The upper part of a glass lifter bolts to the top of its mast. This piece is the foot of that upper part.

Coordinates are x across and y forward from the steering axis.
- Below: a flat steel flange, 122 wide, from y = -44 to 130, with M12 threads at x = ±49, y = 4, 59 and 114. Two 8 mm dowels stand at (-49, 31.5) and (49, 86.5).
- Above: a welded post of 80 x 60 x 8 tube, long side along y, centred at y = 75.
- A steering hub turns on the axis and passes through. Its neck is 30 in diameter; from 16 above the lower flange it is 46. At full lock a lug on it stops against the heads of the rear screws.
- The load tips the post forward with about 3.0 kN m.
- Needed: 60 a year.

The forward moment has to pass from the post's weld into six screws. A flat plate does this, laser-cut from 15 mm S355 to the lower flange's outline with 8 mm corners.

If the joint pivots about its front edge, the three screw rows lie 126, 71 and 16 mm from it. Each rear screw then takes about 8.9 kN, light for an M12. Two of the rows stand beside the post; the rear one is 31 behind it, which lengthens its lever. Beside the post the heads begin 10 mm from its walls, which leaves room for the weld and keeps the plate's bending short.

The screw holes are 13.5 mm and the dowel holes 8.2, so the dowels stay tight below and the head lifts off freely once the hub is off. All are drilled in a jig after the post is welded, so weld shrinkage does not shift them.

A 36 mm hole on the axis clears the turning hub's neck by 3 mm all round. The wide part of the hub turns 1 mm above the plate, so the plate can't be made thicker without a longer neck.

The part in CadQuery (millimetres):

```python
"""Head flange."""

import cadquery as cq

FLANGE_T = 15
CLEAR = {4: 4.5, 5: 5.5, 6: 6.6, 8: 9, 10: 11, 12: 13.5, 16: 17.5}
DOWEL_HOLE = 8.2
FLANGE_SCREW = 12
FLANGE_W, FLANGE_REAR, FLANGE_FRONT, FLANGE_R = 122, -44, 130, 8
FLANGE_SCREW_X, FLANGE_SCREW_Y, FLANGE_SCREW_PITCH = 49, 4, 55  # the rear pair's heads are the steering stops
FLANGE_SCREWS = [(x, FLANGE_SCREW_Y + k * FLANGE_SCREW_PITCH) for x in (-FLANGE_SCREW_X, FLANGE_SCREW_X) for k in range(3)]
FLANGE_DOWELS = [(s * FLANGE_SCREW_X, FLANGE_SCREW_Y + (1 + s / 2) * FLANGE_SCREW_PITCH) for s in (-1, 1)]
HEAD_HOLE = 36

flange = (
    cq.Workplane("XY", origin=(0, FLANGE_REAR, 0))
    .box(FLANGE_W, FLANGE_FRONT - FLANGE_REAR, FLANGE_T, centered=(True, False, False))
    .edges("|Z")
    .fillet(FLANGE_R)
    .faces(">Z")
    .workplane(origin=(0, 0, FLANGE_T))
    .hole(HEAD_HOLE)
    .pushPoints(FLANGE_SCREWS)
    .hole(CLEAR[FLANGE_SCREW])
    .pushPoints(FLANGE_DOWELS)
    .hole(DOWEL_HOLE)
)

result = flange
```
